A vacuum motor stands upright in a plastic cup inside a household dust-collecting dock. This part carries its lower end, centres it and keeps its hum out of the housing. The motor's head has a soft mount of its own.

Datum: the cup's floor on the motor's axis.

- Cup: a round collar stands on the floor, 44 mm bore, 8 mm high
- Motor: lower bearing housing 30 mm across and 9 mm long, its end face 6 mm above the floor; above it the frame widens to 76 mm
- Motor mass 1.1 kg, 32,000 rpm, starting torque up to 0.4 N m
- The head's rubber mount is 1.2 mm taller than its room, so it is squeezed and presses the motor down
- Warm exhaust air flows round it
- Fitted from above, by hand
- 30,000 a year

The motor must touch nothing hard, so a rubber cup goes between bearing housing and collar.

Its floor is 6 mm thick and carries the weight: 10.8 N on the ring between 16 and 30 mm diameter is 0.02 MPa, under which it hardly settles. The head's mount adds its push, but can drive the motor down by no more than its 1.2 mm of squeeze, which leaves about 4.8 mm of rubber under the housing. The wall is 7.6 mm thick and centres the motor in the collar.

Both fits are tight. The outside is 44.6 mm in a 44 mm bore, and the recess 29.4 mm round a 30 mm housing, so the mount stays put and no fastener bridges the rubber. At 12 mm high it grips 6 mm of the housing, though the collar backs only the lowest 2 mm of that, and ends 3 mm below the motor's frame, or 1.8 mm with the motor pressed fully down.

At the housing's 15 mm radius, 0.4 N m asks for 27 N of friction, shared with the upper mount. That is to be tested.

EPDM stands up to warm air. The ring has no undercuts and is pressed in a simple mould.

The part in CadQuery (millimetres):

```python
"""Fan mount."""

import cadquery as cq

mount = (
    cq.Workplane("XY")
    .circle(22.3)
    .extrude(12)
    .faces(">Z")
    .workplane()
    .cboreHole(2 * 8, 2 * 14.7, 6)
)

result = mount
```
